When a drone's folding arm is level, this bar slides under a spring and wedges it there.
- It crosses two cheeks, 17 mm apart inside and 26 mm outside. It slides 6 mm in slots 4.0 mm high with 1.3 mm corner radii.
- It locks on two ledges of the arm, from 4.5 to 8.3 mm either side of the middle, which slope 8° to the slide.
- A spring of 4.8 mm outside diameter pushes on its middle with up to 14 N, round a rod with an M2 tip.
- A finger knob at each end has a 4.3 mm recess, 1 mm deep, and an M2.5 screw. It must clear the cheek by 0.2 mm.
- Proof load: 1 kN across the bar, from the ledges to the slots.
- The faces are greased, and see dust and many cycles. 1,800 are needed a year.

The ledges load the bar 6.4 mm from its middle, and the cheeks hold it at 10.75 mm. Half of 1 kN over that 4.35 mm bends it with 2.2 N·m. In a 4.2 mm bar this gives about 400 MPa at the cross hole, so it is 42CrMo4, turned, hardened to about 900 MPa yield, ground, and plated against rust.

A round bar would touch slots and ledges along lines only. So its back is ground flat over the full length, 1.8 mm from the axis, which also keeps it from turning in the slots. Two lands, from 4 to 9 mm either side of the middle, slope 8° to match the ledges.

Another flat, 6 mm wide, seats the spring, with an M2 thread through its centre for the rod. The length is 28.4 mm: 26 over the cheeks, plus 0.2 of clearance and 1 of recess at each end. Both ends are tapped M2.5.

The part in CadQuery (millimetres):

```python
"""Lock bolt. Its flat back faces -Y, the lands +Y, the spring seat -X."""

import cadquery as cq

PITCH = {2: 0.4, 2.5: 0.45, 3: 0.5}
HINGE_W = 26
BOLT_D, BOLT_LAND, LAND_Y = 4.2, 1.8, (4, 9)    # it bears on flats: its back in the slots, and a sloping land on each ledge
BOLT_FLAT, BOLT_FLAT_W = 1.5, 6     # spring seat, from the bolt's axis
BOLT_TAP, BOLT_DRILL = 4.7, 5.7
KNOB_PLAY = 0.2
KNOB_PILOT = 1
BOLT_L = HINGE_W + 2 * (KNOB_PLAY + KNOB_PILOT)
ROD_TIP = (2, 3.4)
WEDGE = 8


def turned(points):
    """Half a section (radius, z), revolved about Z."""
    return cq.Workplane("XZ").polyline(points).close().revolve(360, (0, 0), (0, 1))


def tapped(d, tap, drill):
    """A blind tapped hole with its countersink and the drill's point, to subtract."""
    core = (d - PITCH[d]) / 2
    return turned([(0, 0), (d / 2 + 0.15, 0), (d / 2, 0.15), (d / 2, tap), (core, tap), (core, drill), (0, drill + 0.6 * core)])


r, end, (inner, outer) = BOLT_D / 2, BOLT_L / 2, LAND_Y

seat = cq.Workplane("XY").box(BOLT_D, BOLT_D, BOLT_FLAT_W).translate((-BOLT_FLAT - r, 0, 0))
back = cq.Workplane("XY").box(BOLT_D, BOLT_D, BOLT_L).translate((0, -BOLT_LAND - r, 0))
lands = (
    cq.Workplane("XY")
    .pushPoints([(0, BOLT_LAND + r, s * (inner + outer) / 2) for s in (-1, 1)])
    .box(BOLT_D, BOLT_D, outer - inner)
    .rotate((0, 0, 0), (0, 0, 1), -WEDGE)
)
rod_hole = cq.Workplane("YZ").circle(ROD_TIP[0] / 2).extrude(BOLT_D, both=True)
end_hole = tapped(2.5, BOLT_TAP, BOLT_DRILL).translate((0, 0, -end))

result = (
    turned([(0, -end), (r - 0.2, -end), (r, 0.4 - end), (r, end - 0.4), (r - 0.2, end), (0, end)])
    .cut(seat)
    .cut(back)
    .cut(lands)
    .cut(rod_hole)
    .cut(end_hole)
    .cut(end_hole.mirror("XY"))
)
```
